Users of a tilting rotary table on a milling machine read its tilt here, from 0 to 90° and to 2° or finer, among chips and cutting oil. The scale lies on the 15 mm wide rim of a fixed cheek, whose front edge is rounded by 1.5 mm: seen from the hinge pin, a flat top 17 mm long to the left, a quarter arc of 36.5 mm radius, and a side falling 24 mm at 1° from vertical, with M3 threads midway across the rim, 7.5 mm along the top and 14.5 mm down the side from the arc's ends, for screws on 7 mm washers. A pointer sweeps round 38 mm from the pin, from 4° below horizontal to 86° above, and reaches 3.5 mm over the rim from its back edge; 1,500 scales are needed a year.

A scale for 90° on so small a radius needs fine marks on a bare surface that will not rust, so it is a strip of 0.8 mm stainless steel. It is laser-cut and marked flat, then formed over a mandrel. At the outer radius of 37.3 mm one degree is 37.3 × π / 180 = 0.65 mm. That is room for a mark 0.2 mm wide at every degree, twice as fine as asked. Marks are 3.5 mm long, 4.5 mm at the fives and 5.5 mm at the tens. Without numbers the tens would have to be counted, and a tilt is easily misread by 10°. So the tens bear the numbers 0 to 90, 2.5 mm high, midway across the bare 5.5 mm in front of the marks and with their feet toward the front. Two digits take 3.4 mm of the 6.5 mm from ten to ten. The strip is 11 mm wide and starts 2 mm from the rim's back edge, so the pointer covers only the first 1.5 mm of each mark, and the front stays clear of the rounded edge. The thickness leaves 0.4 to 0.7 mm under the pointer. Straight ends of 15 and 20 mm carry the 3.4 mm screw holes, so the washers sit on flat metal, clear of the bend.

CAD program (build123d, mm):

```python
"""Tilt scale, drawn as it lies on the cheek's rim.

The hinge pin's axis is at x = -51, z = 23.5; the front is toward -y, and the rim's back edge is at y = -50.
"""

import math
from build123d import *

DRAFT = 1
PIVOT_X = -51
PIVOT_Z = 23.5
CHEEK_R = 36.5
ZERO_ANGLE = -4  # the pointer's angle about the hinge pin, with the table flat
SHEET_T, SMALL_HOLE, SCALE_W, SCALE_Y, SCALE_FLAT, SCALE_TAIL = 0.8, 3.4, 11, -57.5, 15, 20
SCALE_SCREW_FLAT, SCALE_SCREW_TAIL, SCALE_TICK_W, SCALE_TICK_H, SCALE_TICKS = 7.5, 14.5, 0.2, 0.3, (5.5, 4.5, 3.5)
SCALE_ROOT = CHEEK_R + SHEET_T - SCALE_TICK_H
NUMBER_H, NUMBER_W, NUMBER_STEP, NUMBER_FOOT = 2.5, 1.4, 2, 1.5  # a digit's height and width, the next digit, and the strip's front edge to the foot
# Strokes of the digits 0 to 9, between points 0 and 1 at the foot, 2 and 3 halfway up, 4 and 5 at the top
DIGITS = ["01 04 15 45", "15", "01 02 23 35 45", "01 15 23 45", "15 23 24",
          "01 13 23 24 45", "01 04 13 23 45", "15 45", "01 04 15 23 45", "01 15 23 24 45"]


def polar(radius, angle):
    return radius * math.cos(math.radians(angle)), radius * math.sin(math.radians(angle))


def about_pivot(radius, angle, y):
    """A place on the side of the cheek, with z toward the front and x away from the pivot."""
    return Pos(PIVOT_X, y, PIVOT_Z) * Rot(X=90) * Rot(Z=angle) * Pos(radius, 0)


def cheek_side(radius, drop):
    """The end of the cheek's arc, and a point so far down the drafted side below it."""
    top = Vector(PIVOT_X, PIVOT_Z) + Vector(polar(radius, DRAFT))
    return top, top + Vector(polar(drop, DRAFT - 90))


def rim_band(thickness, flat, tail, y):
    """A band that lies on the cheek's rim: along its top, round its arc and down its side."""
    with BuildSketch(Plane.XZ.offset(-y)) as band:
        with BuildLine():
            ends = []
            for r in (CHEEK_R, CHEEK_R + thickness):
                arc = CenterArc((PIVOT_X, PIVOT_Z), r, DRAFT, 90 - DRAFT)
                ends.append((Line(arc @ 1, arc @ 1 - Vector(flat, 0)) @ 1, Line(*cheek_side(r, tail)) @ 1))
            for pair in zip(*ends):
                Line(*pair)
        make_face()
    return band.sketch


def scale_screws(radius):
    """The two seats on the cheek's rim, with z outward."""
    low = cheek_side(radius, SCALE_SCREW_TAIL)[1]
    return [Pos(PIVOT_X - SCALE_SCREW_FLAT, SCALE_Y, PIVOT_Z + radius), Pos(low.X, SCALE_Y, low.Y) * Rot(Y=90 - DRAFT)]


def scale_tick(degree):
    return SCALE_TICKS[0 if degree % 10 == 0 else 1 if degree % 5 == 0 else 2]


def scale_number(degree):
    """The strokes of a number, as wide as the marks, with x out of the strip, y to the right and z up from the foot."""
    strokes, digits = [], str(degree)
    for k, digit in enumerate(digits):
        left = k * NUMBER_STEP - ((len(digits) - 1) * NUMBER_STEP + NUMBER_W) / 2
        for ends in DIGITS[int(digit)].split():
            (y, z), (right, top) = [(int(p) % 2 * (NUMBER_W - SCALE_TICK_W), int(p) // 2 * (NUMBER_H - SCALE_TICK_W) / 2) for p in ends]
            strokes.append(Pos(0, left + y, z) * Solid.make_box(SHEET_T, right - y + SCALE_TICK_W, top - z + SCALE_TICK_W))
    return strokes


with BuildPart() as strip:
    extrude(rim_band(SHEET_T, SCALE_FLAT, SCALE_TAIL, SCALE_Y), amount=SCALE_W / 2, both=True)
    with Locations(*scale_screws(CHEEK_R)):
        Hole(SMALL_HOLE / 2, 2 * SHEET_T)
    add([about_pivot(SCALE_ROOT, ZERO_ANGLE + degree, SCALE_Y + SCALE_W / 2) * Pos(Y=-SCALE_TICK_W / 2)
         * Solid.make_box(SHEET_T, SCALE_TICK_W, scale_tick(degree)) for degree in range(91)], mode=Mode.SUBTRACT)
    for degree in range(0, 91, 10):
        foot = about_pivot(SCALE_ROOT, ZERO_ANGLE + degree, SCALE_Y - SCALE_W / 2 + NUMBER_FOOT) * Rot(X=180)
        add([foot * stroke for stroke in scale_number(degree)], mode=Mode.SUBTRACT)

result = strip.part
```
